Two drooping tail panels plug into blocks inside the rear of an aircraft's boom, one on each side. This frame ties the blocks together, so that the panels' bending crosses the boom without going through its thin plastic skin. The skin is 2 mm thick, 240 mm wide and 100 mm high outside at this station, and can come out up to 1.2 mm thicker than that near the centre line. Within 70 mm of the centre its top is a removable cover. The blocks are bonded to the frame's rear face from 66 mm off the centre outward. Each panel lifts up to 50 N, which brings 17 N·m to the block's inner edge. Leads for servos, lamp and socket pass within 52 mm of the centre, between 30 and 65 mm above the keel. Forty aircraft a year, one frame in each.

The bending has to cross from block to block, and the leads need the middle, so I make a frame with an upper and a lower band. A window of 124 × 52 mm with 20 mm corners leaves bands about 20 mm high at the centre, some 72 mm apart. Near the window's corners the crowned top narrows the upper band to 16 mm, and the two lie 69 mm apart. There the 17 N·m become a pull and a push of 17/0.069 = 246 N, and on 16 × 4 mm of wood that is 3.8 MPa. Birch plywood of 4 mm carries this easily and takes glue on both face and edge.

The window ends 62 mm from the centre, so each block has wood behind its whole inner edge. Across the middle 120 mm, top and bottom are cut back by 1.2 mm. Below, that makes room for a thick skin, and epoxy fills what is left; above, it clears the cover. The piece is cut flat by laser.

CAD program (CadQuery, mm):

```python
"""Tail frame. Ties the two tail blocks together, so that the panels' bending stays out of the skin.

In the sketch x runs from the boom's centre, and y up from a line about 32 mm below the keel. The rear face, which takes the blocks, lies at z = 0.
"""

import math
import cadquery as cq

PLY = 4
BODY_WALL, CORNER_RELIEF = 2.0, 3
LINING = BODY_WALL + 0.12  # how far under the outer face lies what is bonded into the body
CHINE_Z = 20  # the upper and the lower shell meet here
BOOM_Y = 1400
END_Y = 2244
UPPER = [
    (200, 86, 0, 70, 72, 41, 25, 73), (320, 114, 0, 88, 90, 51, 25, 92), (420, 134, 0, 100, 103, 60, 25, 105),
    (510, 150, 0, 108, 112, 66, 26, 115), (650, 170, 0, 118, 121, 74, 50, 136), (790, 179, 3, 124, 128, 82, 76, 156),
    (900, 176, 30, 120, 133, 87, 81, 161), (1000, 167, 33, 100, 136, 89, 83, 164), (1100, 153, 20, 72, 138, 89, 83, 166),
    (1220, 135, 2, 40, 140, 89, 83, 167), (1300, 133, 0, 36, 142, 89, 83, 167), (1430, 133, 0, 36, 143, 89, 83, 167)]
LOWER = [
    (200, -62, 69, -36, 15), (320, -76, 87, -47, 15), (420, -86, 99, -54, 15), (510, -93, 108, -60, 14), (650, -101, 116, -68, -28),
    (790, -106, 121, -75, -69), (900, -108, 123, -78, -72), (1100, -108, 125, -79, -73), (1220, -100, 127, -72, -66),
    (1300, -87, 129, -62, -56), (1430, -60, 131, -45, -39)]
TAIL_END = (131, 105, 103, 109, 95, 88, 61, 55)  # crown; upper, middle and lower chine x and z; keel
FRAME_RELIEF = (60, 1.2)  # at crown and keel, where the formed boom is thickest
TAIL_FRAME_Y = 2080


def along(rows, s):
    """The row at station s, on curves that pass through the given rows and never overshoot them."""
    rates = [[(v - u) / (b[0] - a[0]) for u, v in zip(a, b)] for a, b in zip(rows, rows[1:])]
    slopes = [rates[0], *([2 * p * q / (p + q) if p * q > 0 else 0 for p, q in zip(a, b)] for a, b in zip(rates, rates[1:])), rates[-1]]
    k = min(max(sum(r[0] <= s for r in rows) - 1, 0), len(rows) - 2)
    h = rows[k + 1][0] - rows[k][0]
    t = (s - rows[k][0]) / h
    return [(1 + 2 * t) * (1 - t) ** 2 * a + t * (1 - t) ** 2 * h * p + t * t * (3 - 2 * t) * b + t * t * (t - 1) * h * q
            for a, b, p, q in zip(rows[k], rows[k + 1], slopes[k], slopes[k + 1])][1:]


def steps(a, b, count):
    return [a + (b - a) * k / (count - 1) for k in range(count)]


def between(a, b, t):
    return tuple(u + (v - u) * t for u, v in zip(a, b))


def inset(line, s, wall, thickness=0):
    """The points of line(s), moved to their left by a wall measured square to the skin, and far enough for a plate of this thickness to fit."""
    points, before, after = ([cq.Vector(*p) for p in line(s + d)] for d in (0, -1, 1))
    left = [cq.Vector(a.y - b.y, b.x - a.x).normalized() for a, b in zip(points, points[1:])]
    out = []
    for p, a, b, m, n in zip(points, before, after, [left[0], *left], [*left, left[-1]]):
        way = (m + n).normalized()
        slope = abs((b - a).dot(way)) / 2
        p = p + way * (wall * math.hypot(1, slope) / way.dot(m) + slope * thickness / 2)
        out.append((p.x, p.y))
    return out


def profile(*runs):
    """The edges of a closed outline: each list of points is a smooth curve, each single point a corner, with straight lines between them."""
    runs = [[cq.Vector(*p) for p in (run if isinstance(run, list) else [run])] for run in runs]
    edges = []
    for run, following in zip(runs, runs[1:] + runs[:1]):
        if len(run) > 1:
            edges.append(cq.Edge.makeSpline(run, parameters=list(range(len(run)))))
        if (run[-1] - following[0]).Length > 1e-6:
            edges.append(cq.Edge.makeLine(run[-1], following[0]))
    return edges


def rounded(edges, radius):
    """The edges of a counterclockwise outline, with an arc tangent to both neighbours at each corner."""
    corners = []
    for a, b in zip(edges, edges[1:] + edges[:1]):
        back = ahead = 0  # lengths that the arc takes from the two edges
        for _ in range(20):
            u, v = 1 - back / a.Length(), ahead / b.Length()
            m, n = a.tangentAt(u), b.tangentAt(v)
            centre = a.positionAt(u) + cq.Vector(-m.y, m.x) * radius
            gap = centre - b.positionAt(v) - cq.Vector(-n.y, n.x) * radius
            turn = m.cross(n).z
            back += gap.cross(n).z / turn
            ahead += m.cross(gap).z / turn
        middle = centre + cq.Vector(m.y + n.y, -m.x - n.x).normalized() * radius
        corners.append((u, v, middle))
    trimmed = [e.trim(e.paramAt(corners[i - 1][1]), e.paramAt(corners[i][0])) for i, e in enumerate(edges)]
    out = []
    for a, b, (_, _, middle) in zip(trimmed, trimmed[1:] + trimmed[:1], corners):
        out += [a, cq.Edge.makeThreePointArc(a.endPoint(), middle, b.startPoint())]
    return out


def crowned(crown, edge, s):
    return crown - (crown - edge) * (0.72 * s ** 2 + 0.28 * s ** 4)


def boom_row(y):
    crown, _, _, x, z, _, half = along(UPPER, BOOM_Y)
    keel, low_x, low_z, _ = along(LOWER, BOOM_Y)
    return between((crown, x, z, half, CHINE_Z, low_x, low_z, keel), TAIL_END, (y - BOOM_Y) / (END_Y - BOOM_Y))


def boom_line(y):
    """The port half of the boom at y, from the keel to the crown and a little past both."""
    crown, x, z, half, mid, low_x, low_z, keel = boom_row(y)
    belly = [(low_x * s, keel + (low_z - keel) * s * s) for s in steps(-1 / 9, 1, 11)]
    return belly + [(half, mid)] + [(x * s, crowned(crown, z, s)) for s in steps(1, -1 / 14, 16)]


def whole_section(y, wall, thickness=0):
    """The whole outline of the boom at y."""
    p = inset(boom_line, y, wall, thickness)
    belly, top = ([(-u, v) for u, v in run[:0:-1]] + run for run in (p[1:11], p[-2:11:-1]))
    return profile(belly, p[11], top[::-1], (-p[11][0], p[11][1]))


def lining_section(y, thickness=0):
    """What is bonded into the body at y; its corners are rounded, as a formed skin's are inside."""
    return rounded(whole_section(y, LINING, thickness), CORNER_RELIEF)


def plate(edges):
    return cq.Workplane("XY").add(cq.Wire.assembleEdges(edges)).toPending().extrude(PLY)


def boom_relief(y, thickness):
    """Cuts top and bottom back near the centre."""
    half, deep = FRAME_RELIEF
    band = cq.Workplane("XY").rect(2 * half, 400).extrude(PLY)
    return band.cut(plate(whole_section(y + thickness / 2, LINING + deep, thickness)))


def tail_window():
    return cq.Workplane("XY").center(0, 82).rect(124, 52).extrude(PLY).edges("|Z").fillet(20)


result = (
    plate(lining_section(TAIL_FRAME_Y + PLY / 2, PLY))
    .cut(boom_relief(TAIL_FRAME_Y, PLY))
    .cut(tail_window())
)
```
